This is the fixed upright of a height-adjustable cane. Heights are from the top of the base plate.

At the bottom it goes through an 18.2 mm hole in the 4 mm steel plate and between two 12 mm steel leg tubes directly beneath, which are 18 mm apart. The handle tube, bore 18.6 mm, slides over it. That tube's lower end stands at 33 mm at the lowest setting and at 262 mm at the highest, where at least 150 mm of overlap must remain. At the lowest setting the handle tube starts to bend at 482 mm; leave 10 mm below that for a bearing plug on the upright's top end.

A sprung 7.5 mm button must stick out at 295 mm, facing along the walking direction. Its hairpin spring sits inside and pushes on the opposite wall; it can be ordered for any bore. The button passes the whole load: 1,360 N once, 612 N daily, 27 mm off the axis. We make 100,000 a year for use in all weathers.

The neighbours set the outside at 18 mm. Steel S355 welds to the plate and to both legs without losing strength at the root, where the bending is. With a 2.5 mm wall the section modulus is 417 mm³, so 1,360 × 27 gives 88 MPa. The reserve is for sway at full height, which adds to this.

The tube is sawn to 470 mm. Its lower end is flush with the underside of the legs, 16 mm below the plate's top, and it stays open so that water drains. Its upper end stands at 454 mm: 192 mm of overlap at the highest setting, and 28 mm below the handle's bend at the lowest.

The one hole is 7.8 mm, 0.3 over the button, and is drilled 311 mm from the lower end. It goes through one wall only, because the spring needs the other to push on. Powder coat brings the outside to 18.14 mm, which leaves about 0.46 mm in the handle's bore.

The part in CadQuery (millimetres):

```python
"""Stem, upright, with z = 0 at its lower end, 16 mm below the plate's top.

PLATE_TOP, LEG_Z, STEM_Z, TUBE_Z and BUTTON_Z are heights above the floor.
"""

import cadquery as cq

PLATE_T = 4
PLATE_TOP = 66
LEG_D = 12  # the stock tube nearest to the 12.7 that 1/2 inch cane tips are sold for
LEG_Z = PLATE_TOP - PLATE_T - LEG_D / 2
STEM_D = 18
STEM_WALL, STEM_L = 2.5, 470  # it reaches nearly to the upper tube's bend and stiffens the tall settings
STEM_BORE = STEM_D - 2 * STEM_WALL
STEM_Z = LEG_Z - LEG_D / 2  # the stem passes through the plate and ends between the leg tubes
TUBE_Z = 99  # the handle tube's lower end, at the lowest setting
HOLE_PITCH = 25.4
HOLES = 10
FIRST_HOLE = 33.5
HOLE_HEIGHTS = [FIRST_HOLE + k * HOLE_PITCH for k in range(HOLES)]
BUTTON_D = 7.5
BUTTON_Z = TUBE_Z + HOLE_HEIGHTS[-1]
BUTTON_HOLE = BUTTON_D + 0.3  # in the stem

button_hole = (
    cq.Workplane("YZ", origin=(0, 0, BUTTON_Z - STEM_Z))
    .circle(BUTTON_HOLE / 2)
    .extrude(STEM_D)
)

stem = (
    cq.Workplane("XY")
    .circle(STEM_D / 2)
    .circle(STEM_BORE / 2)
    .extrude(STEM_L)
    .cut(button_hole)
)

result = stem
```
